Model railway wheel, 160,000 a year, for two-rail track of 22.4 mm gauge whose rails carry opposite polarity.

1. It is pressed on a knurled 1.6 mm steel axle, with its back 9.0 mm from the axle's middle, and must run true.
2. The axle is 6.3 mm above the rail top.
3. Standard: width at least 4.37 mm, flange at most 2.41 mm deep. Check gauge, from the back of one flange to the front of the other, is 19.56 to 19.74 mm.
4. A 4 mm washer runs against the middle of its outer face, 4.4 mm from the back.
5. The metal axle joins both wheels, so the wheel itself must insulate.
6. It should steer itself toward the middle of the track.
7. Load: 0.2 N, indoors.

Acetal insulates, slides well on the washer and moulds to size, so the wheel needs no bush on the axle.

The back stands at 9.0 mm, so a 1.65 mm flange gives a check gauge of 18 + 1.65 = 19.65 mm. The flange is 1.3 mm deep, with its face at 70° and a rounded tip. The tread starts at 12.6 mm diameter and is coned by 3°: a wheelset that drifts to one side rolls on unequal diameters and steers back.

The mould parts on the flange's tip, which leaves the tread free of flash. The outer face is cored out to a 1.6 mm web, because a solid disc would sink and run out of round. The hub keeps the full 4.4 mm width. That gives the press fit its length and the washer its 4 mm seat. The 1.56 mm bore is 0.04 mm under the axle.

CAD program (CadQuery, mm):

```python
"""Wheel. z = 0 is the back of the flange."""

import cadquery as cq
from math import cos, radians, sin, tan

ROOT_R = 0.4
FLANGE_T = 1.65
WHEEL_W = 4.4
TREAD_CONE = 3
FLANGE_R, FLANGE_TIP, FLANGE_ANGLE, TREAD_R = 7.6, 0.7, 70, 6.3
HUB_R, RIM_R, WEB_T = 2, 5, 1.6
WHEEL_BORE = 1.56


def slope(angle):
    return tan(radians(angle))


def tip(angle):
    a = radians(angle)
    return (FLANGE_R - FLANGE_TIP + FLANGE_TIP * cos(a), FLANGE_TIP + FLANGE_TIP * sin(a))


tread_end = TREAD_R - (WHEEL_W - FLANGE_T) * slope(TREAD_CONE)
wheel = (
    cq.Workplane("XZ")
    .moveTo(FLANGE_R - FLANGE_TIP, 0)
    .threePointArc(tip((FLANGE_ANGLE - 90) / 2), tip(FLANGE_ANGLE))
    .lineTo(TREAD_R, FLANGE_T)
    .lineTo(tread_end, WHEEL_W)
    .lineTo(RIM_R, WHEEL_W)
    .lineTo(RIM_R - 0.3, WEB_T)
    .lineTo(HUB_R + 0.2, WEB_T)
    .lineTo(HUB_R, WHEEL_W)
    .lineTo(WHEEL_BORE / 2, WHEEL_W)
    .lineTo(WHEEL_BORE / 2, 0)
    .close()
    .revolve(360, (0, 0, 0), (0, 1, 0))
    .edges("%CIRCLE")
    .filter(lambda e: WEB_T - 0.1 < e.Center().z < FLANGE_T + 0.1)
    .fillet(ROOT_R)
)

result = wheel
```
